A removable wing panel slides onto a spar. Something fixed in its root must reach into the fuselage, where a single screw stops the panel sliding off again.

Distances are from the plane's centre plane, outward.

- The screw is M3, 13 mm out, driven from above through a 7 mm washer into a plate below.
- The opposite wing's part ends 7 mm short of the centre plane on its own side.
- The side frame, 21 to 23 mm out, has an opening 16.4 mm wide. It leaves 2.5 mm of height above the plate.
- The panel's foam starts 25 mm out and can take the part as far as 65 mm.
- Pull along the span: 10 N, from 5 g on a panel of up to 200 g.
- It is pushed in blind, each time the plane is rigged.
- 8,000 a year, two per plane.

With 2.5 mm of height and only 10 N to hold, a flat tongue of 2 mm plywood is enough. It is laser-cut and glued into the wing's root.

It is 16 mm wide and runs from 7 to 62 mm out. The last 37 mm lie in the panel, which gives 37 × 16 = 590 mm² of glue on one face. The 10 N then loads the foam with under 0.02 MPa.

The 3.4 mm hole leaves 4.3 mm of wood to the inner end, where the screw pulls. Shear there is 10 / (2 × 4.3 × 2) = 0.6 MPa.

The leading corners are cut back 2 mm over 3 mm of length, which steers the tongue into the frame's opening fore and aft. In height the opening has only 0.5 mm to spare, and the tongue slides in right on top of the plate, so a square end would catch on the plate's end if it came in at all low. The upper and lower edges of the inner end are therefore bevelled by 0.5 mm at 45°. The tongue then still finds its way when it comes in almost 0.5 mm low or 1 mm high. The laser can't cut this bevel, so it is sanded before the tongue is glued in. The outline is symmetrical, so the same piece fits both wings.

The model, in FreeCAD:

```python
"""Wing lug."""

import FreeCAD as App
import Part
from FreeCAD import Vector

PLY = 2
LUG_W = 16
LUG_Y = (7, 62)
WING_BOLT_Y = 13
BOLT_HOLE = 3.4
END_BEVEL = 0.5  # sanded on the inner end, above and below, so that it rides onto the plate


def both_sides(half):
    """The outline whose one side is these (x, half width)."""
    return [(x, -y) for x, y in half] + half[::-1]


corners = both_sides([(LUG_Y[0], LUG_W / 2 - 2), (LUG_Y[0] + 3, LUG_W / 2), (LUG_Y[1], LUG_W / 2)])
holes = [(WING_BOLT_Y, 0, BOLT_HOLE)]
thick = PLY

outline = Part.makePolygon([Vector(x, y, 0) for x, y in corners + corners[:1]])
part = Part.Face(outline).extrude(Vector(0, 0, thick))
for x, y, diameter in holes:
    part = part.cut(Part.makeCylinder(diameter / 2, thick + 2, Vector(x, y, -1)))

inner_end = [
    e for e in part.Edges
    if abs(e.CenterOfMass.x - LUG_Y[0]) < 0.01 and e.BoundBox.YLength > 1
]
part = part.makeChamfer(END_BEVEL, inner_end)

result = part
Part.show(result)
```
